Six of these bars tie together the feet of the posts in a laboratory machine's frame, so we need 120 a year. The posts are 38.1 mm square and stand 491 mm apart, face to face.

Take heights from the bar's underside. A drip tray of 1.5 mm steel has an open end that butts against the bar's inner side, from 14.1 to 34.1 mm up. The bar has to close that end and keep 5 litres of leaked water in. Some bars also carry two door pins on top, with Ø10 seats centred 11 mm behind the outer face.

The machine weighs 450 kg and rolls on four casters. On an uneven floor two of them may carry it all, and half of one caster's load reaches the bar 50 mm from a post: 450 × 9.81 / 4 = 1.1 kN. The caster's stem stands 69 mm inward of the bar's middle line, on a plate welded under this bar and the cross rail beside it. The wheel trails the stem by 30 mm, so when it swivels inward the load acts 99 mm from that line and also twists the bar. It stands indoors. There is no money for tooling.

The bar has to span two posts, close a tray and take 1.1 kN near one end. Square tube of 38.1 mm in S235 matches the posts, so the faces lie flush and a square saw cut at 491 mm is ready to weld.

There are no holes, because the inner wall is also the end of the tray. The outer corners have a radius of 4 mm. That leaves the side flat up to 34.1 mm, exactly where the tray's rims end, and the door pins' seats, which begin 6 mm from the edge, stand on flat metal too.

The wall is 3 mm. With the ends taken as hinged, the moment is 1,100 × 50 × 441 / 491 = 49,000 N mm. Over a section modulus of 4,350 mm³ that is 11 MPa. With the wheel turned inward, the twist is 1,100 × 99 = 109,000 N mm. Over twice the enclosed area of 1,230 mm² and the wall of 3 mm, that is a shear of 15 MPa. Together they make √(11² + 3 × 15²) = 28 MPa, far below the yield of 235 MPa. The rail is powder coated once the frame is welded.

The model, in build123d:

```python
"""Sill rail. x runs along the bar, and z = 0 lies on its middle line, 19.05 above the underside."""

from build123d import *

TUBE, TUBE_WALL, TUBE_R = 38.1, 3, 4
BAY = 491
CENTRE = ((0, 0),)
CUT = Mode.SUBTRACT


def sketch_plane(axis, level):
    """The sketch's coordinates are (y, z) along "x", (x, z) along "y" and (x, y) along "z"; axis may be a plane."""
    if isinstance(axis, Plane):
        return axis.offset(level), axis.z_dir
    return {"x": (Plane.YZ.offset(level), (1, 0, 0)), "y": (Plane.XZ.offset(-level), (0, 1, 0)), "z": (Plane.XY.offset(level), (0, 0, 1))}[axis]


def pad(w, h, start, end, at=CENTRE, axis="z", mode=Mode.ADD, r=0):
    plane, way = sketch_plane(axis, start)
    with BuildSketch(plane) as sketch:
        with Locations(*at):
            if r >= min(w, h) / 2:
                SlotOverall(max(w, h), min(w, h), rotation=90 * (h > w))
            elif r:
                RectangleRounded(w, h, r)
            else:
                Rectangle(w, h)
    extrude(sketch.sketch, amount=end - start, dir=way, mode=mode)


def pocket(w, h, start, end, at=CENTRE, axis="z", r=0):
    pad(w, h, start, end, at, axis, CUT, r)


def square_tube(start, end, axis):
    pad(TUBE, TUBE, start, end, axis=axis, r=TUBE_R)
    pocket(TUBE - 2 * TUBE_WALL, TUBE - 2 * TUBE_WALL, start, end, axis=axis, r=TUBE_R - TUBE_WALL)


with BuildPart() as piece:
    square_tube(-BAY / 2, BAY / 2, "x")

result = piece.part
```
